In a saw's worm gearbox the toothed bronze rim is separate. This part carries the rim on the output shaft.

Datum: the middle plane of the teeth.

- Shaft: 55 mm, with two keys 16 x 10 x 45 set opposite each other and centred on the datum. Each stands 4 mm out of the shaft.
- Located between a 64 mm shaft shoulder, 24 mm behind the datum, and a 66 mm spacer, 24 mm in front.
- Rim: a 12 mm web centred on the datum, with a 120 mm register bore and six 11 mm holes on a 140 mm circle, for M10 x 25 screws from the front. Beside the web the rim is open to 166 mm.
- Torque up to 780 N m, at the slowest speed with the motor at full load.
- Runs partly in gear oil.
- 300 a year.

True running of the teeth depends on the rim's register being concentric with the shaft bore, so both are turned in one chucking from C45 bar.

The register is turned to 120 h6 and reaches through most of the web. The rim's designer is asked to bore the rim 120 H7. The play is then 0.057 mm at most: the rim still slides on by hand, sits within 0.03 mm of centre, and the fit adds less than 0.06 mm to the teeth's run-out. With a register 0.1 mm loose the rim could sit 0.05 mm off centre, and the teeth would run out by 0.1 mm however true the hub is. Behind the register a 160 mm flange, 16 mm thick, backs the web and fits inside the rim's 166 mm opening. It is tapped M10, and the screws engage 13 mm.

The boss is 86 mm across and 48 mm long, filling the space between shoulder and spacer. Over the keyways 11 mm of steel remains. A 2 mm chamfer at the bore's rear clears the corner at the shoulder.

Each key bears on 29 mm of straight length, 4 mm high. At 780 N m two keys share 26 kN, about 115 N/mm². One key would see twice that, so the bore is broached with two keyways.

The hub is only oiled, as it lives in the gearbox.

CAD program (build123d, mm):

```python
"""Worm wheel hub."""

import math
from build123d import *

FILLET = 4
WORM_W = -100
RIM_BORE, RIM_REGISTER, RIM_WEB, RIM_PCD, GEAR_HUB_D, GEAR_HUB_T = 166, 120, 12, 140, 86, 16  # the bronze rim is screwed to a steel hub
GEAR_W0 = -124
GEAR_W1 = -76
KEYS = {28: (8, 7, 4, 3.3), 45: (14, 9, 5.5, 3.8), 55: (16, 10, 6, 4.3)}  # DIN 6885: width, height, depth in shaft and in hub
X, Y, Z = Vector(1, 0, 0), Vector(0, 1, 0), Vector(0, 0, 1)
CUT = Mode.SUBTRACT


def across(axis, at):
    return {"x": Plane.YZ.offset(at), "y": Plane.XZ.offset(-at), "z": Plane.XY.offset(at)}[axis]


def raise_sketch(sketch, axis, start, end, mode, draft=0):
    extrude(sketch.sketch, amount=end - start, dir={"x": X, "y": Y, "z": Z}[axis], taper=draft, mode=mode)


def block(xs, ys, zs, mode=Mode.ADD):
    with Locations(tuple(sum(span) / 2 for span in (xs, ys, zs))):
        Box(*(abs(b - a) for a, b in (xs, ys, zs)), mode=mode)


def round_corners(outline, corners):
    for r in sorted({c[2] for c in corners if len(c) > 2 and c[2]}):
        vertices = outline.vertices()
        fillet([min(vertices, key=lambda v: math.dist((v.X, v.Y), c[:2])) for c in corners if c[2:] == (r,)], r)


def rounds(axis, places, d, start, end, mode=Mode.ADD, draft=0):
    with BuildSketch(across(axis, start)) as circles:
        with Locations(*places):
            Circle(d / 2)
    raise_sketch(circles, axis, start, end, mode, draft)


def holes(axis, places, d, start, end):
    rounds(axis, places, d, start, end, CUT)


def turned(profile, mode=Mode.ADD):
    """A closed profile of (diameter, z) or (diameter, z, radius), revolved about z."""
    corners = [(d / 2, *rest) for d, *rest in profile]
    with BuildSketch(Plane.XZ) as section:
        Polygon(*[c[:2] for c in corners], align=None)
        round_corners(section, corners)
    revolve(section.sketch, Axis.Z, mode=mode)


def keyway(d, start, end, count=1):
    with PolarLocations(0, count):
        block((0, d / 2 + KEYS[d][3]), about(0, KEYS[d][0]), (start, end), CUT)


def about(middle, size):
    return middle - size / 2, middle + size / 2


def polar(r, angle, middle=(0, 0)):
    return middle[0] + r * math.cos(math.radians(angle)), middle[1] + r * math.sin(math.radians(angle))


def circle_of(pcd, count, first=0, middle=(0, 0)):
    return [polar(pcd / 2, first + 360 * k / count, middle) for k in range(count)]


KEY_TURNS = (0, 180)
RIM_SCREWS, GEAR_HUB_ENDS = circle_of(RIM_PCD, 6, 30), (GEAR_W0 - WORM_W, GEAR_W1 - WORM_W)

(back, front), seat, flange, register = GEAR_HUB_ENDS, -RIM_WEB / 2, RIM_BORE - 6, RIM_REGISTER - 0.01  # the register is 120 h6, drawn at the middle of its tolerance
with BuildPart() as hub:
    turned([(55, back + 2), (59, back), (GEAR_HUB_D, back), (GEAR_HUB_D, seat - GEAR_HUB_T), (flange, seat - GEAR_HUB_T), (flange, seat), (register, seat), (register, 3), (register - 2, 4),
            (GEAR_HUB_D, 4, FILLET), (GEAR_HUB_D, front), (55, front)])
    keyway(55, back, front, len(KEY_TURNS))
    holes("z", RIM_SCREWS, 10, back, seat)

result = hub.part
```
